Design the black band round the sides and rear of a cleaning robot's top. The lid shuts on it, and the water tanks' basin lifts out through it.

From the floor (z), the middle plane (x) and a cross datum (y, rearward):

- Lid: underside at z = 564; outline 189.5 mm each side of the middle at y 165, rear edge at y 238.
- Display window: continues the band forward and ends at y = −86.2.
- White shells: their rim climbs from z 503 at y −86 to z 546 at y 165. The band's lower edge must stay hidden behind it.
- Steel frame: top flanges at z = 549, with M4 nuts at x ±170, y −20 and 130, and at x ±75, y 215.
- Basin: 312 mm wide, rear edge at y 204.5, passes straight up.
- A person may lean on the lid with 200 N.
- Fingers must be able to lift the lid at the rear; no screws in view when it is shut.

Yearly need: 2,000.

The basin and the six nuts decide the opening. I make it 318 mm wide and run it back to y = 217, except round the two rear screws, where it stops at y = 205 and clears the basin by 0.5 mm. What remains of the top is a ledge about 30 mm wide at each side, on which the lid lies.

Six wells stand on the steel at z = 549 and carry the ledge. Even if one well takes the whole 200 N lean, its ring of 14 by 9.5 mm bears only 200/83 = 2.4 MPa. They open upward, so the shut lid covers the screws.

At the sides the lower edge follows the white rim 7 mm below it, which makes the band 68 mm deep at the front and 25 mm at the rear. The sides lean outward by 2.6° and the rear by 1.7° going down, so the piece leaves an upward-opening mould easily. It is PC-ABS with a 3 mm wall, injection moulded in black. A notch 9 mm deep and about 50 mm wide in the rear lets fingers under the lid.

The model, in build123d:

```python
"""Crown. The rest of the black band; the lid shuts on its ledge."""

import math
from functools import cache
from build123d import *

X, Y, Z = Vector(1, 0, 0), Vector(0, 1, 0), Vector(0, 0, 1)
SIDES = (1, -1)
DRAFT = 0.0175                                      # 1 degree
ROOT = 1.2                                          # the radius in the mouldings' inside corners
CLEAR = {3: 3.4, 4: 4.5, 5: 5.5, 6: 6.6, 10: 11}    # clearance holes
HEIGHT, WALL = 567, 3
REAR_Y = 252
FRONT_BOW, FRONT_CORNER, REAR_BOW, REAR_CORNER = 650, 98, 900, 70
SEAM_Y, SIDE_DRAFT = 165, 0.0115                    # the two white shells meet at the widest place
RIM_TOP = 546
RIM_RISE = 0.17
CROWN_FRONT, CROWN_HALF, CROWN_REAR, CROWN_LEANS = -194, 189.5, 238, (0.125, 0.045, 0.03)
LID_SEAM_Y, LID_Z, LID_OPENING = -86, HEIGHT - WALL, (159, 217)
FRAME_TOP = 549


def pairs(*points):
    return [(s * p[0], *p[1:]) for p in points for s in SIDES]


VISOR_WELLS = pairs((105, -157), (169, -101))
CROWN_WELLS = pairs((170, -20), (170, 130), (75, 215))


def rounded(plane, points):
    """A face through corner points (u, v) or (u, v, radius)."""
    with BuildSketch(plane) as shape:
        Polygon(*[p[:2] for p in points], align=None)
        for u, v, r in (p for p in points if len(p) > 2):
            fillet(shape.vertices().sort_by_distance((u, v, 0))[0], r)
    return shape.sketch.face()


def across(points, x0=-300, x1=300):
    """A side profile (y, z), extruded along x."""
    return Solid.extrude(rounded(Plane.YZ.offset(x0), points), X * (x1 - x0))


def along(points, y0, y1):
    """A front profile (x, z), extruded along y."""
    return Solid.extrude(rounded(Plane.XZ.offset(-y0), points), Y * (y1 - y0))


def upright(points, z0, z1):
    """A plan profile (x, y), extruded along z."""
    return Solid.extrude(rounded(Plane.XY.offset(z0), points), Z * (z1 - z0))


def lofted(sections):
    return Solid.make_loft([s.outer_wire() for s in sections], ruled=True)


def mirrored(points):
    """A whole outline from its half on +u."""
    return points + [(-p[0], *p[1:]) for p in reversed(points)]


def rod(start, way, d, length, slope=0.0):
    """A cylinder from a point along a direction; with slope it widens as it goes."""
    plane = Plane(origin=start, z_dir=way)
    return Solid.make_cone(d / 2, d / 2 + slope * length, length, plane) if slope else Solid.make_cylinder(d / 2, length, plane)


def join(*shapes):
    add(list(shapes))


def cut(*shapes):
    add(list(shapes), mode=Mode.SUBTRACT)


def round_end(solid, way, r):
    """A solid with the rim of its end face rounded."""
    with BuildPart() as piece:
        add(solid)
        fillet(piece.faces().sort_by(Axis((0, 0, 0), way))[-1].edges(), r)
    return piece.part.solid()


def join_blended(piece, *shapes, r=ROOT):
    """Joins bosses, ribs or pipes to a moulding, and rounds their roots."""
    join(*shapes)
    fillet(piece.edges(Select.NEW), r)


def well(seat, way, inset=0.0, length=30):
    """A cup that sinks a screw's head behind a cover: its outside, or with inset 2.5 its inside."""
    return rod(Vector(seat) + way * inset, way, 14 - 1.8 * inset, length + inset, DRAFT)


def add_wells(cover, seats, way, within):
    join_blended(cover, *[well(seat, way) & within for seat in seats])
    cut(*[round_end(well(seat, way, 2.5), -way, 0.8) for seat in seats])
    cut(*[rod(Vector(seat) - way, way, CLEAR[4], 5) for seat in seats])


def plan(z, front, half, rear, inset=0.0, draft=SIDE_DRAFT, corner=FRONT_CORNER):
    """The bowed, round-cornered outline at height z."""
    side = lambda y: half - inset + draft * (y - SEAM_Y)
    ends = []
    for tip, bow, way in ((front + inset, FRONT_BOW - inset, 1), (rear - inset, REAR_BOW - inset, -1)):
        y = tip + way * (bow - math.sqrt(bow ** 2 - side(tip) ** 2))
        ends.append([(-side(y), y), (0, tip), (side(y), y)])
    with BuildSketch(Plane.XY.offset(z)) as outline:
        with BuildLine():
            ThreePointArc(*ends[0])
            Line(ends[0][2], ends[1][2])
            ThreePointArc(*ends[1][::-1])
            Line(ends[1][0], ends[0][0])
        make_face()
        fillet(outline.vertices().sort_by(Axis.Y)[:2], corner - inset)
        fillet(outline.vertices().sort_by(Axis.Y)[-2:], REAR_CORNER - inset)
    return outline.sketch.face()


def crown_plan(z, inset=0.0):
    front, side, rear = (lean * (HEIGHT - z) for lean in CROWN_LEANS)
    return plan(z, CROWN_FRONT - front, CROWN_HALF + side, CROWN_REAR + rear, inset, corner=FRONT_CORNER - 4)


@cache
def crown_hull(inset=0.0):
    return lofted([crown_plan(z, inset) for z in (440, LID_Z - inset)])


@cache
def crown_room():
    return round_end(crown_hull(WALL), Z, WALL / 2)


def rim(y, drop=0.0):
    return y, RIM_TOP - drop + RIM_RISE * (y - SEAM_Y)


def under_crown():
    return across([(-330, rim(-201, 7)[1]), rim(-201, 7), rim(SEAM_Y, 7), (330, RIM_TOP - 7), (330, 380), (-330, 380)])


def crown_end(way):
    """What lies beyond the drafted end of the display window (way 1) or the crown (-1)."""
    y = lambda z: LID_SEAM_Y - way * 0.2 + way * 0.01 * (RIM_TOP - 50 - z)
    return across([(y(380), 380), (y(620), 620), (way * 400, 620), (way * 400, 380)])


VISOR_SEATS, CROWN_SEATS = ([(x, y, FRAME_TOP) for x, y in wells] for wells in (VISOR_WELLS, CROWN_WELLS))


def finger_notch():
    """A finger lifts the lid here"""
    return along(mirrored([(24, LID_Z - 9, 4), (26, HEIGHT)]), LID_OPENING[1] - 5, REAR_Y)


half, back = LID_OPENING
with BuildPart() as crown:
    add(crown_hull())
    cut(crown_room(), under_crown(), crown_end(-1))
    cut(upright(mirrored([(half, -120), (half, back, 40), (88, back, 2), (88, back - 12, 8), (62, back - 12, 8), (62, back, 2)]), LID_Z - 5,
                HEIGHT))
    cut(finger_notch())
    add_wells(crown, CROWN_SEATS, Z, crown_hull(1.5))

result = crown.part
```
